A connecting rod stands in the rim of a tiny rotor disc and must be free to hinge there. Design the stiff skin of the seat that holds the rod's foot; one skin goes above the hinge film and one below.

Measured from the shaft axis along Y, the film is bare from 1.95 to 2.25 mm and the disc's rim is at radius 2.9. Slits free the seat on both sides, with their inner edges at x = ±0.5. The rod's mid-plane stands at y = 2.55, parallel to X. Its foot is 1.0 mm wide, and below it a tenon of 0.55 × 0.235 mm passes right through the seat.

At 32,000 rpm the rod pulls outward with about 0.06 N, shared with a second seat at its other end. The tenon has to be held central while it is fixed. We use 80 a year.

There is little room: 0.65 mm from the bare film to the rim. The seat uses all of it, as a tongue 1.0 mm wide whose outer end follows the disc's radius, so the rod's foot rests on its full width.

The tenon gets a mortise of 0.65 × 0.265 mm. Its corners are rounded to 0.08 mm, and they hold the tenon central to about 0.02 mm while the gaps beside it take glue. Around the mortise there remain 0.17 mm toward the hinge, about 0.2 mm toward the rim and 0.175 mm at each side. One seat carries about 0.03 N, or 0.015 N for each skin. Over the two side walls that is 0.015 / (2 × 0.175 × 0.095) = 0.45 MPa, so these thin walls are enough.

Phenolic laminate of 0.095 mm keeps the tongue stiff beside the film. It is laser cut.

CAD program (build123d, mm):

```python
"""Seat face."""

from build123d import *

FACE = 0.095
FILM = 0.0203
BOND = 0.0125  # epoxy sheet adhesive, tacked to each face and cut with it, so that none lies on a flexure
STACK = 2 * (FACE + BOND) + FILM
SEAT_GAP = 0.3
CORNER_R = 0.08  # in openings that the laser goes round
PLATE_D = 5.8
ROTOR_LEVER = 2.1
SEAT_WIDTH = 1.0
ROD_R = 2.55  # from the shaft's axis to a rod's film
TENON_PLAY = 0.03
MORTISE_LENGTH = 0.65  # its round corners centre the tenon
FOOT = (Align.CENTER, Align.MIN)


def mortises():
    with BuildSketch() as holes:
        with GridLocations(0, 2 * ROD_R, 1, 2):
            RectangleRounded(MORTISE_LENGTH, STACK + TENON_PLAY, CORNER_R)
    return holes.sketch


lever = ROTOR_LEVER

holes = mortises()
with BuildPart() as face:
    with BuildSketch():
        Circle(PLATE_D / 2)
        with Locations((0, lever + SEAT_GAP / 2)):
            Rectangle(SEAT_WIDTH, PLATE_D, align=FOOT, mode=Mode.INTERSECT)
        add(holes, mode=Mode.SUBTRACT)
    extrude(amount=FACE)

result = face.part
```
